- Four live 433 V bars cross a gap between a steel partition and a switchboard. A rectangular duct encloses them, and this part is its top and its bottom.
- Datum: duct centre.
- Partition and switchboard faces: 159 apart.
- The duct's two side walls have inner faces 285 apart and are 310 high. They are screwed to both faces, and are of insulating board.
- Inside height to keep free: 280. The bars reach 40 above and below centre.
- Load: a fitter's hand, 200 N, while bars are threaded through.
- It must not burn or track if an arc or dirt reaches it.
- 120 a year.

A plain board is enough here, because the side walls already carry the fixings. It is 159 × 285 × 15 mm, sawn from GPO-3 laminate, which resists tracking and flame. Sheet metal would bring earth next to bars that are moved about during assembly.

At 15 mm thick, the two lids and the 280 mm opening come flush with the 310 mm side walls. The thickness also gives each end a glue face of 159 × 15 mm. A 200 N push puts 100 N on each, or 0.04 MPa, so no screws or holes are needed.

With no top or bottom marked, one piece does both jobs.

The part in OpenSCAD (millimetres):

```openscad
// Throat lid, drawn with one face on z = 0.
// In the duct, its inner face lies 140 above or below the duct's centre.

$fn = 96;

SKIN_T = 2;
PARTITION_X = -270;
PANEL_X0 = -110;
THROAT = [285, 280];
THROAT_T = 15;

BAY_X0 = PARTITION_X + SKIN_T / 2;
THROAT_L = PANEL_X0 - BAY_X0;

// A flat piece on z = 0.
module plate(wide, long, t) {
    translate([-wide / 2, -long / 2, 0])
        cube([wide, long, t]);
}

module throat_lid() {
    plate(THROAT_L, THROAT[0], THROAT_T);
}

throat_lid();
```
